An arm on the breaker's main shaft drives the auxiliary switch through a Ø8 pin on the switch's crank. The arm alone can only push the pin on closing. Design the piece that completes the fork and takes the pin back on opening, with a play that the fitter can set.

Datum is the line from the shaft's axis through the pin's centre, breaker open. The pin then stands 241.3 mm out; in mid-stroke it comes in to 227. Latched closed, it stands at 241.3 again, but on each closing the shaft first swings 0.5° past that place, which takes the pin out to 244.2. The arm is a 4 mm plate whose straight edge runs 4 mm to one side of this line, touching the pin. At 200 mm out, the arm covers the strip from 4 to 24 mm off the line, and may be drilled there. The pin reaches 7 mm past the arm's inner face.

The load is only the inertia of switch and crank, but it comes fast: contacts opening at an estimated 1.4 m/s on a 100 mm crank give 1.4 × 241 / 100 = 3.4 m/s here. Indoors; 400 a year.

To make the play adjustable, the fork's second side is a separate plate, screwed flat to the arm's inner face. It is laser cut from 4 mm S235 and zinc plated, and the pin's 7 mm reach covers its whole thickness.

Its working edge runs 4.3 mm from the datum line, on the side away from the arm. With the pin's radius of 4 that leaves 0.3 mm of play. Two M5 threads, 192 and 208 mm from the shaft, lie behind the arm's plate. The arm's holes for their screws are Ø6, so the jaw can be shifted before they are tightened.

The throat is cut at 219 mm. In mid-stroke the pin's near side comes in to 223, and so stays 4 mm clear. The finger ends at 250.3 mm, 5 mm beyond the pin's far side with the breaker open or latched closed. As the shaft overruns on closing, 2 mm are left, and the pin still bears on the straight edge, which runs to 247.3. It is 9.7 mm deep, and its corners are rounded to R3.

The model, in FreeCAD:

```python
"""Switch jaw. The fitter sets its play on the pin."""

import FreeCAD as App
import Part
from FreeCAD import Vector
from math import asin, atan2, cos, degrees, dist, radians, sin

gap, wipe = 20, 5
main_at = (100, 472)
crank_r = 100
half_swing = degrees(asin((gap + wipe) / 2 / crank_r))
switch_at = (266, 259)
switch_crank_r = 43
switch_arm_t, jaw_play, jaw_screws = 4, 0.3, [(192, 13), (208, 13)]
Y = Vector(0, 1, 0)


def polar(r, angle, centre=(0, 0)):
    return centre[0] + r * cos(radians(angle)), centre[1] + r * sin(radians(angle))


def bearing_of(a, b):
    """The angle at which b lies from a."""
    return degrees(atan2(b[1] - a[1], b[0] - a[0]))


switch_swing = degrees(asin(dist(main_at, switch_at) / switch_crank_r * sin(radians(half_swing)))) - half_swing
switch_crank_angle = bearing_of(switch_at, main_at) - switch_swing
switch_pin_at = polar(switch_crank_r, switch_crank_angle, switch_at)


def plate(thickness, *corners):
    """A polygon; a third number rounds that corner."""
    points = [Vector(c[0], -thickness / 2, c[1]) for c in corners]
    solid = Part.Face(Part.makePolygon(points + points[:1])).extrude(Y * thickness)
    for u, v, r in (c for c in corners if len(c) == 3):
        edges = [e for e in solid.Edges if e.CenterOfMass.distanceToPoint(Vector(u, 0, v)) < 0.001]
        solid = solid.makeFillet(r, edges)
    return solid


edge, root, throat, tip = -4 - jaw_play, jaw_screws[0][0] - 8, dist(main_at, switch_at) - switch_crank_r - 8, dist(main_at, switch_pin_at) + 9
jaw = plate(switch_arm_t, (root, 4), (root + 17, -14), (tip, -14, 3), (tip, edge, 3), (throat, edge, 3), (throat, 21, 3), (root, 21, 3))
for x, z in jaw_screws:
    jaw = jaw.cut(Part.makeCylinder(5 / 2, switch_arm_t + 2, Vector(x, -switch_arm_t / 2 - 1, z), Y))

result = jaw
Part.show(result)
```
